- Rear cover of a robot's base, 30 a year; only hands and light knocks load it.
- Datum: floor under the drive axle; x sideways, y to the rear, z up.
- Fixing: steel rails with their face at y 186, M4 threads at (±133, z 255) and (±66, z 191).
- Charging block: 134 × 22, centred at z 127, face at y 224. The dock reaches it from behind and pushes on the chassis, not on this part.
- Castors at x ±65, y 178 sweep a 49 mm radius below z 61. They ride on rockers pivoted at y 60, z 50, which tilt them 2.5° up and 4° down.
- Two selector switches at x ±117, z 138: 16 mm necks, knobs standing out 20 mm, to be guarded from bumps. An ultrasonic sensor with the same neck looks back at z 86.
- Light bar: 192 × 10 with two short stubs, z 236. Its board takes three M3 screws at x 0 and ±90, z 221.
- Side covers lap over both edges. Their inside runs from x ±195, y 110 to x ±144, y 207, with an M4 screw each at y 148, z 153.
- Tower skin above: z 268.

Scoops, a slot with a sill and inner pillars would need a mould with slides. At 30 a year the cover is printed instead, in PETG with 3 mm walls (2.3 mm in the scoops' sloping floors), standing on its flat top edge, then filled and painted.

The castors shape the lower half. Their sweep reaches y 227, and y 228 when a rocker tilts up, so a snout bulges out to y 234 and closes round them. It also brings the dock's slot out to the charging block. The slot is 136 × 24 mm, 1 mm clear all round, with a sill 16 mm deep that hides the block's edges.

A snout that ended at y 232, with its inner face at y 229, would leave the tilted castors only 0.8 mm, which weld and print can use up. With the inner face at y 231 they have 2.8 mm behind them, and 2.4 mm at the snout's slanted sides. The charging block's face then lies 10 mm inside the slot's mouth, so the dock's designer is asked to let the dock reach 2 mm deeper.

Beside the snout are two scoops with their backs at y 180. The knobs end at y 200, inside the tail's face at 207, so a bump doesn't turn them.

Four 13 mm pillars run to the rails at y 186. They take the screws' clamping directly, and the thin wall isn't bent. Bosses for heat-set inserts take the light board and the side covers' screws, since threads in PETG would wear.

The model, in CadQuery:

```python
"""Tail cover. With the snout that meets the dock, and a scoop on each side of it."""

import cadquery as cq

SIDES = (1, -1)  # left, right
CLEAR = {3: 3.4, 4: 4.5, 5: 5.5, 6: 6.6, 8: 9, 10: 11}  # clearance holes, ISO 273 medium
WALL = 3
FOOT_Z = 268  # lower edge of the tower
TAIL_Y, SNOUT_Y = 207, 234  # the snout clears the castors when a rocker tilts up
SIDE_X = 198
SIDE_FLAT = 110  # half the length of the side covers' flat middle
BODY_X = SIDE_X - WALL  # this cover lies under the side covers
TAIL_X = 144
COVER_Y = 132  # where the tail stops under them
SKIRT_Z = 28
COVER_Z = 54
BAR_L, BAR_W, BAR_STUB_X, BAR_STUB = 192, 10, 60, 16
BAR_Z = 236
SNOUT_X, SNOUT_Z, SNOUT_R = 92, 150, 15
TAIL_SCOOP = (99, 135, 180, 168)  # from x, to x, y of its back, z of its top
DOCK_Z, DOCK_L, DOCK_H, DOCK_SILL = 127, 136, 24, 16
RANGER_Z, SWITCH_D = 86, 16
SWITCH_X, SWITCH_Z = 117, 138  # isolator in the left scoop, brake release in the right one
TAIL_SCREWS, TAIL_BORE = [(133, 255, 0), (66, 191, 2.5)], 8.5  # x, z and how deep each pair is sunk
SIDE_SCREW = (43, 153)  # along the slanted side, and height
BAR_BOSS_X, BAR_BOSS_DROP, BAR_BOSS_H = (-90, 0, 90), 15, 8
RAIL_Y = 182
RAIL_T = 4


def shifted(points, by):
    """The corners of a line through the points, moved to its left."""
    points = [cq.Vector(*p) for p in points]
    ways = [(b - a).normalized() for a, b in zip(points, points[1:])]
    lefts = [cq.Vector(-w.y, w.x) for w in ways]
    moves = [lefts[0], *((a + b) * (1 / (1 + a.dot(b))) for a, b in zip(lefts, lefts[1:])), lefts[-1]]
    moved = [p + m * by for p, m in zip(points, moves)]
    return [(p.x, p.y) for p in moved]


def upright(y):
    """A workplane across the robot at y: x runs along x, y is up, and extrusions go forward, into the tail."""
    return cq.Workplane("XZ", origin=(0, y, 0))


def tail_body(wall):
    x0, x1, back, top = TAIL_SCOOP
    wide = [(140, COVER_Y + 18), (140, 170), (SNOUT_X, SNOUT_Y)]
    narrow = [(x0 - 1, COVER_Y + 18), (x0 - 1, 200), (SNOUT_X, SNOUT_Y)]
    sections = []
    for z, half in ((SKIRT_Z - wall, wide), (COVER_Z + 1, wide), (106, narrow), (200, narrow)):
        points = shifted(half + [(-x, y) for x, y in half[::-1]], wall)
        if wall:
            for k in (0, 5):
                points[k] = (points[k][0], points[k][1] - 10)
        section = cq.Sketch().polygon([*points, points[0]]).vertices(">Y").fillet(SNOUT_R - wall)
        sections.append(section.moved(cq.Location((0, 0, z))))
    snout = cq.Workplane("XY").placeSketch(*sections).loft(ruled=True)

    # its roof slopes up to the tail's face
    roof = shifted([(SNOUT_Y - 50, SNOUT_Z + 60), (SNOUT_Y + 0.01, SNOUT_Z), (SNOUT_Y + 0.01, 0)], -wall)
    under_roof = (
        cq.Workplane("YZ")
        .polyline([*roof, (100, 0), (100, SNOUT_Z + 60)])
        .close()
        .extrude(SIDE_X, both=True)
        .edges("|X and >Y")
        .edges(">Z")
        .fillet(SNOUT_R + 5 - wall)
    )
    snout = snout.intersect(under_roof)

    plan = [(BODY_X, SIDE_FLAT), (TAIL_X, TAIL_Y), (-TAIL_X, TAIL_Y), (-BODY_X, SIDE_FLAT)]
    body = (
        cq.Workplane("XY", origin=(0, 0, COVER_Z))
        .polyline(shifted(plan, wall))
        .close()
        .extrude(FOOT_Z - 0.5 - COVER_Z + wall)
        .edges("|Z and >Y")
        .fillet(7 - wall)
    )
    scoops = (
        upright(back - wall)
        .pushPoints([(s * (x0 + x1) / 2, 0) for s in SIDES])
        .slot2D(2 * (top + wall), x1 - x0 + 2 * wall, 90)
        .extrude(-60)
    )
    return body.cut(scoops).union(snout)


behind = upright(COVER_Y).rect(3 * SIDE_X, 4 * FOOT_Z).extrude(-200)
tail = tail_body(0).intersect(behind).cut(tail_body(WALL))

# screws into the rails
screws = [(s * x, z) for x, z, _ in TAIL_SCREWS for s in SIDES]
tail = tail.union(upright(TAIL_Y - 1).pushPoints(screws).circle(6.5).extrude(TAIL_Y - 1 - RAIL_Y - RAIL_T))
tail = tail.cut(upright(TAIL_Y + 1).pushPoints(screws).circle(CLEAR[4] / 2).extrude(31))
sunk = TAIL_SCREWS[1][2]
tail = tail.cut(upright(TAIL_Y - sunk + WALL).pushPoints(screws[2:]).circle(TAIL_BORE / 2).extrude(WALL))

# the dock's slot, lined with a sill
sill = (
    upright(SNOUT_Y - 1)
    .center(0, DOCK_Z)
    .rect(DOCK_L + 2 * WALL, DOCK_H + 2 * WALL)
    .extrude(DOCK_SILL - 1)
    .edges("|Y")
    .fillet(2 + WALL)
)
slot = upright(SNOUT_Y + 1).center(0, DOCK_Z).rect(DOCK_L, DOCK_H).extrude(DOCK_SILL + 1).edges("|Y").fillet(2)
tail = tail.union(sill).cut(slot)

# ranger and switches
switches = [(s * SWITCH_X, SWITCH_Z) for s in SIDES]
tail = tail.cut(upright(SNOUT_Y + 1).pushPoints([(0, RANGER_Z)]).circle((SWITCH_D + 0.4) / 2).extrude(WALL + 2))
tail = tail.cut(upright(TAIL_SCOOP[2] + 1).pushPoints(switches).circle((SWITCH_D + 0.4) / 2).extrude(WALL + 2))

# The light bar's window and the bosses for heat-set inserts
bar_bosses = upright(TAIL_Y - WALL - BAR_BOSS_H).pushPoints([(x, BAR_Z - BAR_BOSS_DROP) for x in BAR_BOSS_X])
slant = cq.Workplane(
    cq.Plane(
        origin=(BODY_X, SIDE_FLAT, 0),
        xDir=(TAIL_X - BODY_X, TAIL_Y - SIDE_FLAT, 0),
        normal=(TAIL_Y - SIDE_FLAT, BODY_X - TAIL_X, 0),
    )
)
side_boss = slant.workplane(offset=-1).pushPoints([SIDE_SCREW]).circle(6).extrude(-10)
side_hole = slant.workplane(offset=1).pushPoints([SIDE_SCREW]).circle(2.5).extrude(-10)
window = (
    upright(TAIL_Y + 1)
    .center(0, BAR_Z)
    .slot2D(BAR_L, BAR_W)
    .extrude(WALL + 1.01)
    .pushPoints([(s * BAR_STUB_X, -BAR_STUB / 2) for s in SIDES])
    .slot2D(BAR_STUB + BAR_W - 1, BAR_W - 1, 90)
    .extrude(WALL + 1.01)
)
tail = (
    tail.union(bar_bosses.circle(4.5).extrude(-BAR_BOSS_H - 1, combine=False))
    .union(side_boss)
    .union(side_boss.mirror("YZ"))
    .cut(bar_bosses.circle(2).extrude(-7, combine=False))
    .cut(side_hole)
    .cut(side_hole.mirror("YZ"))
    .cut(window)
)

result = tail
```
